An 8 mm steel base plate carries a lifting vehicle, and this stiffener keeps it from bending across its width. Measured from the plate's centreline and top face, lift screws push down at 129 to each side, while the suspension pushes up at 278 with as much as 3.1 kN a side in a braked stop. The stiffener stands across the plate on a line 235 from the middle. A battery opening begins 7 beyond that line, lengthwise stiffeners 35 high meet it at 172 to each side, and an upright rim closes the plate at 377. Between 268 and 288 a moving suspension arm comes down to 30 above the plate. We need 600 a year for dry indoor use.

The job is stiffness for little height, so I stand a flat rib on edge: 6 mm S235, laser-cut, welded to the plate and powder coated with it. At 35 high it ends level with the lengthwise ribs. With a 100 mm strip of plate it raises the second moment from 4,300 to about 103,000 mm4, some 24 times.

The bending moment is 3.1 kN x 149 mm = 460 N m. If one rib took it all, its top edge would see about 155 MPa, below the steel's 235.

Full height would foul the suspension arm. From 245 to 260 the rib therefore slopes down to 22, which leaves 8 under the arm at its lowest. It is 742 long and stops 6 short of the rim at each end. Both ends are alike, so one part serves front and rear.

The part in build123d (millimetres):

```python
"""Cross rib, drawn lying flat: x runs from the plate's centreline, y is the height above the plate's top face, z the thickness."""

from build123d import *

HALF_W = 394
WALL = 3
FASCIA_INSET = 11
RIB = (6, 35)
RIM_INSET = FASCIA_INSET + WALL
CROSS_RIB_L = 2 * (HALF_W - RIM_INSET - 9)
RIB_END = (245, 260, 22)


def rounded(points, radii):
    """A polygon with a radius at each corner; 0 leaves it sharp."""
    radii = radii if isinstance(radii, (list, tuple)) else [radii] * len(points)
    area = sum(a[0] * b[1] - b[0] * a[1] for a, b in zip(points, [*points[1:], points[0]]))
    with BuildSketch() as s:
        Polygon(*(points if area > 0 else points[::-1]), align=None)
        for (x, y), r in zip(points, radii):
            if r:
                fillet(s.vertices().sort_by_distance((x, y, 0))[0], r)
    return s.sketch


def both_halves(half):
    return [*half, *[(-x, y) for x, y in half[::-1]]]


(start, end, low), half = RIB_END, CROSS_RIB_L / 2
radii = [0, 4, 10, 10]
with BuildPart() as p:
    extrude(rounded(both_halves([(half, 0), (half, low), (end, low), (start, RIB[1])]), radii + radii[::-1]), RIB[0])

result = p.part
```
